- Front body of a robot-carried three-jaw pneumatic gripper: cylinder and guides. Weight counts. 400 a year.
- Datum: rear joint face and centre axis; z forward.
- Piston: 94.8 mm, 10.5 thick, rear face at z 1 to 16.5. Its 44 mm dish, 6 deep, stops here when open, with 8,210 N.
- Sealed rod, 24.98 mm, with a three-arm wedge, 66 mm across, at z 32 to 58.
- Jaws at 90/210/330°: 20.5 wide, underside z 37.5, 13 mm radial travel, 2,800 N forward each. Three ribs a side, 4 high, 1.6 thick at the tip, at z 39.5, 45 and 50.5, 15° flanks.
- Front plate: 53 × 1.5 mm, outer face z 60.
- Rear joint: eight M5 screws at radius 55.5; two 6 mm pins at radius 56.
- M8 robot screws from the front at 30/150/270°, radius 56.
- Air, 6 bar: G1/8 at 255° (opens) and 285° (closes). Both also feed a second cylinder behind, whose piston works on this one, through 4.2 mm passages in the rear joint at x −15 and 15, y −53.
- M8 switch under each jaw, at radius 61. It sees the flag of a cam in the jaw, 6 mm wide, underside z 36.2.
- Two magnetic switches, in slots at 48°, sense magnets in the piston.

Low weight and hard running faces lead to aluminium 7075-T6 with a 25 µm hard-anodised coat. At 400 a year it is turned and milled from solid, without a casting tool.

The 95 mm bore leaves at least 3.5 mm of wall to the 8.5 mm holes for the robot's screws. A 42 mm boss, 7 high, reaches into the piston's dish. It is the open stop, and it lengthens the rod bore to 10.5 mm, room for a ring groove between two lands.

The body is 125 mm across. Only the head grows to 150, to carry the jaws further out; between the jaws it is cut back to flats, with ledges and 15 mm scallops for the screw heads.

The guides have 0.04 mm play on each flank but 0.2 at the rib tips, so that only the flanks bear. They are slotted, and their mouths flare 0.4 mm to lead the ribs in. The bore is honed after anodising.

CAD program (CadQuery, mm):

```python
"""Housing."""

from math import asin, cos, degrees, hypot, radians, sin, sqrt, tan
import cadquery as cq

PITCH = {2.5: 0.45, 3: 0.5, 4: 0.7, 5: 0.8, 6: 1.0, 10: 1.5}
TAP_DRILL = {2.5: 2.05, 3: 2.5, 4: 3.3, 5: 4.2, 6: 5.0, 10: 8.5}
DRILL_POINT = 140
RUN_OUT = 3  # pitches drilled beyond a blind thread
REAM_STOCK, REAM_RUN_OUT = 0.2, 1  # the pilot drill is so much smaller and deeper
LEAD_IN = 0.3
EDGE, SEAM_EDGE = 0.3, 0.15
SEAL_LEAD_ANGLE = 20
BODY_D = 125
HOUSING_H = 60
JAW_ANGLES = (90, 210, 330)
SIDE_ANGLES = (30, 150, 270)
HEAD_D, HEAD_Z = 150, 21.5
FLAT_R, LEDGE_Z, CHEEK_R, LEDGE_BLEND = 63, 38, 56, 1
BEVEL_H, BEVEL_ANGLE = 12, 30
FACE_R = CHEEK_R - BEVEL_H * tan(radians(BEVEL_ANGLE))
MOUNT_R = 56
MOUNT_THREAD = 10
SCALLOP_D = 15
DOWEL_ANGLES = (0, 180)
DOWEL_D = 6
DOWEL_DEPTH = 8.5
COVER_SCREW_ANGLES = (15, 70, 110, 165, 193, 240, 300, 347)
COVER_SCREW_R = 55.5
COVER_SCREW = 5
COVER_SCREW_DEPTH = 11
PLATE_T = 1.5
PLATE_SEAT_D = 54
PLATE_SCREW_R = 20
PLATE_SCREW = 3
PLATE_SCREW_DEPTH = 6
WELL_R, WELL_MOUTH_D, WELL_MOUTH_DEPTH, WELL_D = 36, 16, 4, 15  # seats for an optional pressure piece
WELL_DEPTH = 21
VENT_D, VENT_Z = 3, 42
LABEL_AT, LABEL_L, LABEL_W, LABEL_DEPTH = (23.5, -40.5), 24, 10, 0.3
LOBE_SCREW, LOBE_SCREW_Y, LOBE_SCREW_Z, LOBE_SCREW_DEPTH = 3, 8, 34.3, 5
JAW_STROKE = 13
JAW_W, JAW_H, JAW_Z = 20.5, 23.5, 37.5
RIB_COUNT, RIB_PITCH, RIB_Z, RIB_H, RIB_TIP, RIB_ANGLE = 3, 5.5, 2, 4, 1.6, 15
FLANK_PLAY, SIDE_PLAY, FLOOR_PLAY = 0.04, 0.2, 0.1
GUIDE_Z, GUIDE_START, GUIDE_LEAD_IN = JAW_Z - FLOOR_PLAY, 4, 0.4
BORE_D, BORE_DEPTH, ROD_BORE_D, ROD_MOUTH = 95, 28, 25, 0.6
MOUTH_D, MOUTH_L = 96.4, 3.5  # wider than the free piston seal, which so passes the air slot uncut
MOUTH_RAMP_L = round((MOUTH_D - BORE_D) / 2 / tan(radians(SEAL_LEAD_ANGLE)), 1)
WEDGE_ANGLE = 40
PISTON_STROKE = round(JAW_STROKE / tan(radians(WEDGE_ANGLE)), 1)
PISTON_T = 10.5
END_GAP = (BORE_DEPTH - PISTON_STROKE - PISTON_T) / 2
FRONT_DISH_DEPTH = 6
BOSS_D, BOSS_H = 42, FRONT_DISH_DEPTH + END_GAP  # the front piston's stop when open
ROD_GROOVE_D = 29.4
ROD_GROOVE_W = 3.2
ROD_GROOVE_IN = 3.4  # from the face of the boss, which leaves the long land in front, where the side load bears
WEDGE_ROOM_D, WEDGE_ROOM_Z = 34, 31.5
ARM_ROOM_L, ARM_ROOM_W, ARM_ROOM_FILLET = 36, 15.4, 4.2
PORT_ANGLES, PORT_Z, PORT_FACE_R, PORT_FACE_D = (255, 285), 10, 62, 15
PORT_THREAD_D = 9.728
PORT_THREAD_DEPTH = 6.5
PORT_DRILL = 8.8
PORT_DEPTH = 10
PASSAGES = ((-15, -53), (15, -53))
PASSAGE_D = 4.2
PASSAGE_DEPTHS = (PORT_Z, BORE_DEPTH + 0.5)
FEED_D, FEED_R, FEED_W = 20, 44.7, 2  # crescent slots from the passages into the bore
FEED_Z = (MOUTH_L - FEED_W, BORE_DEPTH - FEED_W)
PURGE_ANGLE, PURGE_OFFSET, PURGE_Z, PURGE_THREAD, PURGE_THREAD_DEPTH = 150, -12, 34, 5, 6.6
PURGE_DEPTH = 49.5
LEAD_GROOVE_D = 13
SWITCH_ANGLE = 48
SWITCH_GROOVE_W = 12.5
C_SLOT_FACE_R, C_SLOT_R, C_SLOT_Y, C_SLOT_D, C_SLOT_MOUTH, C_SLOT_L, C_SLOT_FILLET = 55.6, 53.3, 3.2, 4.2, 3, 47, 2.5
C_SLOT_MOUTH_L = 46.5
BRACKET_L = 16.5
BRACKET_H = 12.5
BRACKET_R = 57
BRACKET_Z = 10.75
BRACKET_SEAT_W, BRACKET_SEAT_L, BRACKET_SEAT_FILLET = 24, 18, 3
BRACKET_SCREWS = ((-6.3, 0), (6.3, 3.6), (6.3, -3.6))
BRACKET_SCREW = 3
BRACKET_SCREW_DEPTH = 5.5
SENSOR_D = 8
SENSOR_HOLE_D = 8.5
SENSOR_R = BRACKET_R + SENSOR_D / 2
FLAG_GROOVE_W, FLAG_GROOVE_DEPTH, FLAG_GROOVE_START = 7, 2, 40
CAM_SCREW_Z = 3
CAM_H = 5.6
FLAG_H = 1.5
SENSOR_GAP = 0.5  # the switch's hole ends so far under the flag, and stops the switch on both sides of the flag's groove
SENSOR_STOP_Z = JAW_Z + CAM_SCREW_Z - CAM_H / 2 - FLAG_H - SENSOR_GAP


def polar(radius, angle):
    return radius * cos(radians(angle)), radius * sin(radians(angle))


def around(angle, z=0):
    """A place on the centre axis, with its x toward the angle."""
    return cq.Location((0, 0, z), (0, 0, 1), angle)


def side(angle, radius, z=0, offset=0):
    """A place on the outside: its z points away from the centre axis and its y toward the jaws."""
    return around(angle) * cq.Location(cq.Plane((radius, offset, z), (0, 1, 0), (1, 0, 0)))


def behind(points, z=0):
    """Places on a rear face, for holes that run forward."""
    return [cq.Location((x, y, z), (1, 0, 0), 180) for x, y in points]


def ahead(points, z):
    return [cq.Location((x, y, z)) for x, y in points]


def at(places, tool):
    """Copies of a tool, one at each place."""
    return cq.Workplane().newObject([tool.val().moved(place) for place in places])


MOUNT_HOLES = [polar(MOUNT_R, a) for a in SIDE_ANGLES]
DOWEL_HOLES = [polar(MOUNT_R, a) for a in DOWEL_ANGLES]
COVER_SCREW_HOLES = [polar(COVER_SCREW_R, a) for a in COVER_SCREW_ANGLES]
PLATE_HOLES = [polar(PLATE_SCREW_R, a) for a in SIDE_ANGLES]
WELLS = [polar(WELL_R, a) for a in SIDE_ANGLES]
FEEDS = [(x * FEED_R / sqrt(x * x + y * y), y * FEED_R / sqrt(x * x + y * y)) for x, y in PASSAGES]
C_SLOTS = [side(SWITCH_ANGLE, C_SLOT_R, 0, y).toTuple()[0][:2] for y in (-C_SLOT_Y, C_SLOT_Y)]
RIB_LEVELS = [RIB_Z + k * RIB_PITCH for k in range(RIB_COUNT)]
SENSOR_HOLES = [polar(SENSOR_R, a) for a in JAW_ANGLES]


def turned(points):
    """A solid from its turned outline, as (radius, z)."""
    return cq.Workplane("XZ").polyline(points).close().revolve(360, (0, 0), (0, 1))


def pocket(d, depth):
    return cq.Workplane().circle(d / 2).extrude(-depth)


def seat(d, depth):
    return turned([(0, 0), (d / 2 + LEAD_IN, 0), (d / 2, -LEAD_IN), (d / 2, -depth), (0, -depth)])


def drilled(d, depth):
    return turned([(0, 0), (d / 2, 0), (d / 2, -depth), (0, -depth - d / 2 / tan(radians(DRILL_POINT / 2)))])


def tapped(size, depth):
    return seat(size, depth).union(drilled(TAP_DRILL[size], depth + RUN_OUT * PITCH[size]))


def reamed(d, depth):
    return seat(d, depth).union(drilled(d - REAM_STOCK, depth + REAM_RUN_OUT))


def rib_half(y, play=0):
    """Half the thickness of a rib at y from the jaw's middle."""
    return RIB_TIP / 2 + (JAW_W / 2 + RIB_H - y) * tan(radians(RIB_ANGLE)) + play / cos(radians(RIB_ANGLE))


def guide_outline(side_play, flank_play, bottom, top):
    """The section of a base jaw or of its guide, as (y, z)."""
    root, tip = JAW_W / 2 + side_play, JAW_W / 2 + RIB_H + side_play
    half = [(root, bottom)]
    for z in RIB_LEVELS:
        half += [(y, z + way * rib_half(y, flank_play)) for y, way in ((root, -1), (tip, -1), (tip, 1), (root, 1))]
    half.append((root, top))
    return half + [(-y, z) for y, z in reversed(half)]


def cylinder_outline(boss_h, floor_z):
    """Bore, roof boss and rod bore with its ring groove, as (radius, z), from the mouth to floor_z."""
    bore, rod, boss_z = BORE_D / 2, ROD_BORE_D / 2, BORE_DEPTH - boss_h
    low, high = (boss_z + ROD_GROOVE_IN + way * ROD_GROOVE_W / 2 for way in (-1, 1))
    return [(MOUTH_D / 2 + SEAM_EDGE, 0), (MOUTH_D / 2, SEAM_EDGE), (MOUTH_D / 2, MOUTH_L), (bore, MOUTH_L + MOUTH_RAMP_L),
            (bore, BORE_DEPTH), (BOSS_D / 2, BORE_DEPTH), (BOSS_D / 2, boss_z),
            (rod + LEAD_IN, boss_z), (rod, boss_z + LEAD_IN), (rod, low), (ROD_GROOVE_D / 2, low), (ROD_GROOVE_D / 2, high),
            (rod, high), (rod, floor_z - ROD_MOUTH), (rod + ROD_MOUTH, floor_z)]


def guide_mouth(way):
    """Lead-ins where the grooves of the guides leave the head; each starts inside its groove and flares at 45 degrees."""
    inset, middle = GUIDE_LEAD_IN / 2, (JAW_W + RIB_H) / 2 + SIDE_PLAY
    flare_l = 2 * GUIDE_LEAD_IN

    def groove(growth):
        reach = RIB_H / 2 - inset + growth
        half = [(x, rib_half(middle + x, FLANK_PLAY - inset + growth)) for x in (-reach, reach)]
        return [(way * x, y) for x, y in half + [(x, -y) for x, y in reversed(half)]][::-way]

    flare = (
        cq.Workplane()
        .polyline(groove(0)).close()
        .workplane(offset=flare_l)
        .polyline(groove(flare_l)).close()
        .loft()
    )
    turn = way * degrees(asin(2 * middle / HEAD_D))
    return at([side(a + turn, HEAD_D / 2 - GUIDE_LEAD_IN - inset, JAW_Z + z) for a in JAW_ANGLES for z in RIB_LEVELS], flare)


def is_scallop_rim(edge):
    c = edge.Center()
    return (c.z > LEDGE_Z + 2 * LEDGE_BLEND and edge.Length() < SCALLOP_D + 1
            and min(hypot(c.x - x, c.y - y) for x, y in MOUNT_HOLES) < SCALLOP_D)


body, head = BODY_D / 2, HEAD_D / 2

# Turned blank with the front cylinder, the wedge's room and the seat of the front plate
housing = turned([
    *cylinder_outline(BOSS_H, WEDGE_ROOM_Z), (WEDGE_ROOM_D / 2, WEDGE_ROOM_Z), (WEDGE_ROOM_D / 2, HOUSING_H - PLATE_T),
    (PLATE_SEAT_D / 2, HOUSING_H - PLATE_T), (PLATE_SEAT_D / 2, HOUSING_H), (head - EDGE, HOUSING_H), (head, HOUSING_H - EDGE),
    (head, HEAD_Z + EDGE), (head - EDGE, HEAD_Z), (body, HEAD_Z), (body, SEAM_EDGE), (body - SEAM_EDGE, 0)])

# Flat, ledge, cheek and bevel between the lobes
section = (
    cq.Workplane("XZ")
    .moveTo(FLAT_R, HEAD_Z)
    .lineTo(HEAD_D, HEAD_Z)
    .lineTo(HEAD_D, HOUSING_H)
    .lineTo(FACE_R, HOUSING_H)
    .lineTo(CHEEK_R, HOUSING_H - BEVEL_H)
    .lineTo(CHEEK_R, LEDGE_Z + LEDGE_BLEND)
    .tangentArcPoint((LEDGE_BLEND, -LEDGE_BLEND))
    .lineTo(FLAT_R - EDGE, LEDGE_Z)
    .lineTo(FLAT_R, LEDGE_Z - EDGE)
    .close()
    .extrude(head, both=True)
)
housing = housing.cut(at([around(a) for a in SIDE_ANGLES], section))

# Scallops for the heads of the mounting screws, with broken rims
housing = housing.cut(at(ahead(MOUNT_HOLES, HOUSING_H), pocket(SCALLOP_D, HOUSING_H - LEDGE_Z)))
housing = housing.edges().filter(is_scallop_rim).chamfer(EDGE)

# Multi-tooth guides, with room below them for the wedge's arms and the cams' flags
guide = cq.Workplane().polyline(guide_outline(SIDE_PLAY, FLANK_PLAY, -FLOOR_PLAY, JAW_H)).close().extrude(head)
arm_room = (
    cq.Workplane()
    .box(ARM_ROOM_L, ARM_ROOM_W, JAW_Z - WEDGE_ROOM_Z, centered=(False, True, False))
    .edges("|Z").fillet(ARM_ROOM_FILLET)
)
flag_groove = (
    cq.Workplane()
    .center(FLAG_GROOVE_START + head / 2, 0)
    .slot2D(head, FLAG_GROOVE_W)
    .extrude(-FLAG_GROOVE_DEPTH)
)
housing = (
    housing
    .cut(at([side(a, GUIDE_START, JAW_Z) for a in JAW_ANGLES], guide))
    .cut(guide_mouth(-1))
    .cut(guide_mouth(1))
    .cut(at([around(a, WEDGE_ROOM_Z) for a in JAW_ANGLES], arm_room))
    .cut(at([around(a, GUIDE_Z) for a in JAW_ANGLES], flag_groove))
)

# Front face
well = seat(WELL_MOUTH_D, WELL_MOUTH_DEPTH).union(pocket(WELL_D, WELL_DEPTH))
label = cq.Workplane(origin=(*LABEL_AT, HOUSING_H)).slot2D(LABEL_L, LABEL_W).extrude(-LABEL_DEPTH)
housing = (
    housing
    .cut(at(ahead(MOUNT_HOLES, LEDGE_Z), seat(TAP_DRILL[MOUNT_THREAD], LEDGE_Z)))
    .cut(at(ahead(WELLS, HOUSING_H), well))
    .cut(at([side(a, MOUNT_R, VENT_Z) for a in SIDE_ANGLES], pocket(VENT_D, MOUNT_R - WELL_R)))
    .cut(at(ahead(PLATE_HOLES, HOUSING_H - PLATE_T), tapped(PLATE_SCREW, PLATE_SCREW_DEPTH)))
    .cut(label)
)

# Rear face
housing = (
    housing
    .cut(at(behind(COVER_SCREW_HOLES), tapped(COVER_SCREW, COVER_SCREW_DEPTH)))
    .cut(at(behind(DOWEL_HOLES), reamed(DOWEL_D, DOWEL_DEPTH)))
)

# Air ports, passages and purge hole
port = (
    cq.Workplane().circle(PORT_FACE_D / 2).extrude(1)
    .union(seat(PORT_THREAD_D, PORT_THREAD_DEPTH))
    .union(pocket(PORT_DRILL, PORT_DEPTH))
)
housing = housing.cut(at([side(a, PORT_FACE_R, PORT_Z) for a in PORT_ANGLES], port))
for place, depth in zip(behind(PASSAGES), PASSAGE_DEPTHS):
    housing = housing.cut(at([place], drilled(PASSAGE_D, depth)))
for (x, y), z in zip(FEEDS, FEED_Z):
    housing = housing.cut(cq.Workplane(origin=(x, y, z)).circle(FEED_D / 2).extrude(FEED_W))
purge = seat(PURGE_THREAD, PURGE_THREAD_DEPTH).union(drilled(TAP_DRILL[PURGE_THREAD], PURGE_DEPTH))
housing = housing.cut(at([side(PURGE_ANGLE, FLAT_R, PURGE_Z, PURGE_OFFSET)], purge))

# Behind each jaw: seat of the bracket, sensor hole, start of the lead's groove, threads for a dust cover
seats = [side(a, BRACKET_R, BRACKET_Z) for a in JAW_ANGLES]
bracket_seat = (
    cq.Workplane()
    .box(BRACKET_SEAT_W, BRACKET_SEAT_L, BRACKET_H, centered=(True, True, False))
    .edges("|Z").fillet(BRACKET_SEAT_FILLET)
)
bracket_screws = [place * cq.Location((x, y, 0)) for place in seats for x, y in BRACKET_SCREWS]
lead_grooves = [polar(body, a) for a in JAW_ANGLES]
lobe_screws = [side(a, head, LOBE_SCREW_Z, y) for a in JAW_ANGLES for y in (-LOBE_SCREW_Y, LOBE_SCREW_Y)]
lobe_thread = pocket(LOBE_SCREW, LOBE_SCREW_DEPTH).union(
    drilled(TAP_DRILL[LOBE_SCREW], LOBE_SCREW_DEPTH + RUN_OUT * PITCH[LOBE_SCREW]))
housing = (
    housing
    .cut(at(seats, bracket_seat))
    .cut(at(bracket_screws, tapped(BRACKET_SCREW, BRACKET_SCREW_DEPTH)))
    .cut(at(behind(SENSOR_HOLES), pocket(SENSOR_HOLE_D, SENSOR_STOP_Z)))
    .cut(at(behind(lead_grooves), pocket(LEAD_GROOVE_D, BRACKET_Z - BRACKET_L / 2)))
    .cut(at(lobe_screws, lobe_thread))
)

# Groove with two C-slots for magnetic switches
switch_groove = (
    cq.Workplane()
    .box(SWITCH_GROOVE_W, 2 * C_SLOT_L, head, centered=(True, True, False))
    .edges("|Z").fillet(C_SLOT_FILLET)
)
slot_mouth = cq.Workplane().slot2D(2 * C_SLOT_MOUTH_L, C_SLOT_MOUTH, 90).extrude(C_SLOT_FACE_R - C_SLOT_R)
housing = (
    housing
    .cut(at([side(SWITCH_ANGLE, C_SLOT_FACE_R)], switch_groove))
    .cut(at([side(SWITCH_ANGLE, C_SLOT_R, 0, y) for y in (-C_SLOT_Y, C_SLOT_Y)], slot_mouth))
    .cut(at(behind(C_SLOTS), drilled(C_SLOT_D, C_SLOT_L)))
)

result = housing
```
